In a small hot-water tap, a spring pulls a tapered plug down into the body. This part passes the spring's push to the body's underside and turns with the plug, so that the turning does not loosen the nut below. Heights are from that underside, upwards positive.
- Body: flat ring 14 mm outside; an 11 mm recess runs up 4 mm, with a 0.3 mm chamfer at its mouth.
- Plug stem: 6.5 mm, with a flat 2.6 mm from its axis.
- Plug cone: ends at +4 and must be free to sink 1 mm.
- Spring: 8.8 mm outside, 1 mm wire, from −2.8 to +2.2; it pushes up with 35 N.
- Nut: 10.8 mm across, top at −1.8.
- Motion: quarter turns, rubbing on the body, in steam and splashes.
- Its rim shows and must match chrome.
- Quantity: 30,000 a year.

The spring needs 5 mm of length but there is little height below the body, so the washer is a flanged cup that reaches up into the recess. Brass C260 forms well cold; at this volume it is headed from wire, pierced, broached, tumbled and plated.

The 13.5 mm flange, 1.4 mm thick, stays inside the body's 14 mm ring and 0.4 mm above the nut. The cup is 10.8 mm outside, with 0.1 mm of play a side in the recess, and 9.2 mm inside for the spring. Wall and roof are both 0.8 mm, which suits forming. The roof's top is at +3, so the cone can sink its 1 mm.

The D hole has 0.1 mm of play on the round and on the flat: it slides on by hand and turns with the stem after about 3° of slack. The 0.2 mm radius between cup and flange sits within the body's chamfer, so the flange bears flat.

CAD program (OpenSCAD, mm):

```openscad
/*
Keyed washer. Its flange rubs on the body's underside, and the spring presses on the roof of its cup.

The solid stands on z = 0, the flange's lower face, 1.4 mm below the body's underside.
BOTTOM_Z (that underside), SEAT_Z0 (the end of the plug's cone) and WASHER_Z (the flange's lower face)
are heights from the axis of the tap's barrel, 12 mm above the underside.
*/

$fn = 96;

BOTTOM_Z = -12;
SEAT_Z0 = -8;
TAKE_UP = 1;  // how far the plug can sink with wear
STEM_D = 6.5;
STEM_FLAT = 2.6;  // its flat drives the keyed washer, its shoulder seats the nut
WASHER_D = 13.5;
WASHER_T = 1.4;
CUP_D = 10.8;  // the washer's cup reaches up into the body
CUP_ROOF = 0.8;
CUP_R = 0.2;
WASHER_PLAY = 0.1;  // D hole
POCKET_D = 9.2;
WASHER_Z = BOTTOM_Z - WASHER_T;
CUP_H = SEAT_Z0 - TAKE_UP - WASHER_Z;

hole_r = STEM_D / 2 + WASHER_PLAY;
flat_x = STEM_FLAT + WASHER_PLAY;

eps = 0.01;

// Flange and cup in section, with inner and outer corners rounded
module section() {
    offset(r = CUP_R) offset(r = -2 * CUP_R) offset(delta = CUP_R) {
        translate([-WASHER_D / 2, 0]) square([WASHER_D, WASHER_T]);
        translate([-CUP_D / 2, 0]) square([CUP_D, CUP_H]);
    }
}

module blank() {
    rotate_extrude()
        intersection() {
            section();
            translate([0, -1]) square([WASHER_D, CUP_H + 2]);
        }
}

module pocket() {
    translate([0, 0, -eps])
        cylinder(d = POCKET_D, h = CUP_H - CUP_ROOF + eps);
}

module d_hole() {
    translate([0, 0, -eps])
        linear_extrude(CUP_H + 2 * eps)
            intersection() {
                circle(r = hole_r);
                translate([flat_x - 3 * hole_r, -2 * hole_r])
                    square([3 * hole_r, 4 * hole_r]);
            }
}

module washer() {
    difference() {
        blank();
        pocket();
        d_hole();
    }
}

washer();
```
